A press brake's ram, a plate whose rear face lies 30 mm behind the bend line, is guided on each side by one of these parts over a stroke of 119 mm; that makes 300 a year. Each runs between greased bronze pads on the frame, 34 mm wide and 150 mm high, centred 1,067 mm from the machine's middle and 380 mm apart in height, with sliding faces 81.9 and 117 mm behind the bend line; two more pads face the middle at 1,085 mm, where 0.5 mm of play is wanted. Off-centre bending loads a pad with up to 26 kN fore and aft (83 kN in a link 120 mm behind the ram's middle, over 380 mm), and in front of the pads the part has room only from 982 to 1,050 mm from the middle.

The pads grip from front and rear, outboard of the space where the part can be fixed. That calls for an L section: a foot on the ram and a tongue between the pads. It is C45, milled all over, with the sliding faces ground. Bronze is softer, so wear falls on the pads.

- **Length:** the pads span 380 + 150 = 530 mm, and the stroke adds 119 mm. At 660 mm the tongue covers every pad throughout, with 11 mm to spare in all.
- **Tongue:** it is 35 mm thick, 0.1 mm less than the gap between the pads, and ends at 1,084.5 mm, which gives the 0.5 mm of side play. Bending at its root is 26,000 × 22 / (150 × 35² / 6) = 19 MPa.
- **Foot:** it is 45 mm wide, from 1,000 to 1,045 mm, inside the room allowed.
- **Screws:** five M16 at 140 mm pitch go through the foot from behind. Counterbores 27 mm deep leave 60 mm under their heads.

CAD program (CadQuery, mm):

```python
"""Guide way. x runs outward from the foot's middle, 1,022.5 mm from the machine's middle; y runs rearward from the bend line; z runs up from half the length."""

import cadquery as cq

CLEAR = {16: 17.5}
HEAD = {16: 24}
RAM_T = 60
WAY_X, WAY_TONGUE_X, WAY_TONGUE_Y, WAY_Z = (1000, 1045), 1084.5, (82, 117), (1355, 2015)
WAY_MID, WAY_BOLT_Z = sum(WAY_X) / 2, (-280, -140, 0, 140, 280)

(x0, x1), tip, (y0, y1) = [x - WAY_MID for x in WAY_X], WAY_TONGUE_X - WAY_MID, WAY_TONGUE_Y
way = (
    cq.Workplane("XY")
    .polyline([(x0, RAM_T / 2), (x1, RAM_T / 2), (x1, y0), (tip, y0), (tip, y1), (x0, y1)])
    .close()
    .extrude((WAY_Z[1] - WAY_Z[0]) / 2, both=True)
)

# Clearance holes for M16 screws, counterbored by 27
way = (
    way.copyWorkplane(cq.Workplane("ZX", origin=(0, y1, 0)))
    .pushPoints([(z, 0) for z in WAY_BOLT_Z])
    .cboreHole(CLEAR[16], HEAD[16] + 2, 27)
)

result = way
```
